Dirt and fingers must be kept off the feed screws of a probe positioner's two level slides, by a cover at each end of each slide. It lies on two parallel steel bars, whose inner faces are 10.8 mm and outer faces 18.8 mm from the centreline; from the bars' ends and tops, M3 button screws with heads 1.65 mm high go down 13.5 mm in and 15.3 mm to each side, the drive nut comes as near as 31.8 mm, and a smaller nut passes underneath with its top 0.3 mm below the bars' tops. The carriage passes over it with a roof 2.4 mm above the bars and end plates 19.2 mm out; it is wiped with isopropanol, and 1,200 are needed a year.

Height decides this part: sheet and screw head must pass under a roof 2.4 mm above the bars. With 0.46 mm sheet and a 1.65 mm head, 0.29 mm is left; 0.8 mm sheet would make the heads strike. The cover is laser-cut from DC01, bent and blackened, so no die has to be made for it. A flat sheet would lie only 0.3 mm above the passing nut, and a finger could press it down. The middle is therefore raised 1.3 mm in a hat section, which gives more than 1 mm over the nut and still clears the roof by 0.64 mm. The sides slope at 35°. The cover is 31 mm long and stops 0.8 mm short of the drive nut's nearest position. Its width of 37.6 mm ends flush with the bars, 0.4 mm clear of the carriage's end plates.

The model, in build123d:

```python
"""Way cover."""

import math
from dataclasses import dataclass
from build123d import *

GAP = 0.6  # between a bed and its carriage; the inner ways stand on a pad of this height
WAY_GAP = 1
PRELOAD_ROOM = 0.3  # behind the outer way that the preload screws set, so that it can be backed off
COVER_T, COVER_L, COVER_RISE, COVER_CROWN, COVER_BEND = 0.46, 31, 1.3, 9.3, 0.5
COVER_SLOPE = 35
COVER_SCREW = (13.5, 15.3)  # from the ways' ends and the bed's middle
BLOCK_SCREW_PITCH = 20.4
NUT_W = 7.4
NUT_CLEAR = 0.3
NUT_KEY_W = 3
SCREWS = {2: (0.4, 2.4, 4.2, 3.8, 1.5), 2.5: (0.45, 2.9, 5, 4.5, 2), 3: (0.5, 3.4, 6, 5.5, 2.5), 4: (0.7, 4.5, 7.5, 7, 3)}
SIDES = (-1, 1)
HANGING = (Align.CENTER, Align.CENTER, Align.MAX)


@dataclass(frozen=True)
class Section:
    """The cross-section of a slide: y across it, z up from its bed."""
    way_face: float  # the grooved face of the inner ways
    way_w: float
    way_h: float
    way_screw: float
    way_holes: float  # from the grooved face
    land_h: float
    channel_floor: float
    ceiling: float
    lead_y: float
    lead_z: float
    nut_w: float  # with the key, if that lies beside the backlash nut
    block_y: float
    block_w: float
    block_z: tuple
    block_screw: tuple

    @property
    def vee_z(self):
        return GAP + self.way_h / 2

    @property
    def way_top(self):
        return GAP + self.way_h

    @property
    def pocket(self):
        return self.way_face + WAY_GAP + self.way_w

    @property
    def way_seats(self):
        return -self.pocket, self.pocket + PRELOAD_ROOM

    @property
    def nut_y(self):
        return self.lead_y - (self.nut_w - NUT_W) / 2

    @property
    def channel_w(self):
        return self.nut_w + 2 * NUT_CLEAR


WIDE = Section(way_face=18.8, way_w=8, way_h=8, way_screw=2.5, way_holes=4, land_h=4, channel_floor=0.6, ceiling=11,
               lead_y=6, lead_z=4.6, nut_w=NUT_W + NUT_KEY_W, block_y=0, block_w=38, block_z=(-5, 13.1), block_screw=(BLOCK_SCREW_PITCH / 2, -1.7))


def cover_holes():
    return [Pos(COVER_SCREW[0], side * COVER_SCREW[1], COVER_T) for side in SIDES]


def bore(place, d, depth):
    with Locations(place):
        Cylinder(d / 2, depth, align=HANGING, mode=Mode.SUBTRACT)


slope = math.radians(COVER_SLOPE)
foot, mitre = COVER_CROWN + COVER_RISE / math.tan(slope), COVER_T * math.tan(slope / 2)
under = [(COVER_CROWN, COVER_RISE), (foot, 0), (WIDE.way_face, 0)]
over = [(WIDE.way_face, COVER_T), (foot + mitre, COVER_T), (COVER_CROWN + mitre, COVER_RISE + COVER_T)]
with BuildPart() as cover:
    with BuildSketch(Plane.YZ) as hat:
        Polygon(*under, *over, *[(-y, z) for y, z in reversed(under + over)], align=None)
        for corners, radius in (((under[0], over[1]), COVER_BEND), ((under[1], over[2]), COVER_BEND + COVER_T)):
            fillet([v for v in hat.vertices() if any(math.dist((abs(v.X), v.Y), c) < 0.001 for c in corners)], radius)
    extrude(amount=COVER_L)
    for hole in cover_holes():
        bore(hole, SCREWS[3][1], COVER_T)

result = cover.part
```
